- Spaces a fruit gripper off the end of a robot arm and houses its motor.
- Rear neighbour: a flat bracket face with M3 threads at ±13 mm across and ±7 mm up from the axis.
- Front neighbour: a 70 mm round plate, held by two M4 screws 27 mm above and below the axis.
- The motor hangs from that plate into the cage. It is 42.3 mm square and 40 mm long; a 14 mm wide socket on one side stands out to 24.2 mm from the axis. Its cable must get out and its heat must escape.
- Loads: 1 kg held 105 mm beyond the plate's rear face, about 0.5 kg of gripper near the plate, and a 40 N pull along the axis.
- Production: 10 a year. Every gram hangs on a long arm.

Low weight on the arm's end and ten pieces a year point to PA12, sintered from powder, which needs no tool and leaves the shape free.

Two 4 mm round flanges, 70 mm across, are joined by two solid segments above and below the motor. The sides between them are open for air and cable. The cage is 48 mm long: behind the 40 mm motor, 4 mm stays free for the heads of the rear screws. The front opening is 43.5 mm square with a 16 mm wide notch, so the motor slides in with its socket on. The rear screws are driven through that opening first.

The M4 screws get threaded inserts in 5.6 mm holes, 10 mm deep, sunk into the ends of the segments where the wall is thickest. A common M4 insert, set with heat, asks for that size; a 5 mm hole would be 0.6 mm too tight. The segments keep 2.2 mm of wall outside the holes.

At the rear face the moment is about 10 x 0.153 + 5 x 0.05 = 1.8 N·m. Over rows 14 mm apart that is 64 N a screw, plus 10 N from the pull.

The model, in CadQuery:

```python
"""Motor cage. Its rear face lies on z = 0; z points along the axis to the gripper, and y points up."""

import cadquery as cq

CLEARANCE = {3: 3.4, 4: 4.5, 5: 5.5, 6: 6.6, 8: 9}
NEMA17_SIDE = 42.3


def grid(xs, ys):
    return [(x, y) for x in xs for y in ys]


def both(*sizes):
    return [s * v for v in sizes for s in (-1, 1)]


CAGE_L, CAGE_D, CAGE_FLANGE, CAGE_SCREWS, PALM_SCREWS = 48, 70, 4, grid(both(13), both(7)), 27
STANDING = (True, True, False)

room = NEMA17_SIDE + 1.2
rear = cq.Workplane("XY")
front = cq.Workplane("XY", origin=(0, 0, CAGE_L - CAGE_FLANGE))

windows = cq.Workplane("XY", origin=(0, 0, CAGE_FLANGE)).box(
    CAGE_D, room, CAGE_L - CAGE_FLANGE, centered=STANDING
)
opening = (
    front.rect(room, room)
    .extrude(CAGE_FLANGE)
    .edges("|Z")
    .fillet(4)
    .union(front.box(room / 2 + 4, 16, CAGE_FLANGE, centered=(False, True, False)))  # passes the motor's socket
)

cage = (
    cq.Workplane("XY")
    .circle((CAGE_D - 6) / 2)
    .extrude(CAGE_L)
    .cut(windows)  # windows on both sides
    .union(rear.circle(CAGE_D / 2).extrude(CAGE_FLANGE))
    .union(front.circle(CAGE_D / 2).extrude(CAGE_FLANGE))
    .cut(opening)
)

cage = (
    cage.copyWorkplane(cq.Workplane("XY", origin=(0, 0, CAGE_L)))
    .pushPoints([(0, y) for y in both(PALM_SCREWS)])
    .hole(5.6, 10)  # M4, set with heat
    .copyWorkplane(cq.Workplane("XY", origin=(0, 0, CAGE_FLANGE)))
    .pushPoints(CAGE_SCREWS)
    .hole(CLEARANCE[3], CAGE_FLANGE)
)

result = cage
```
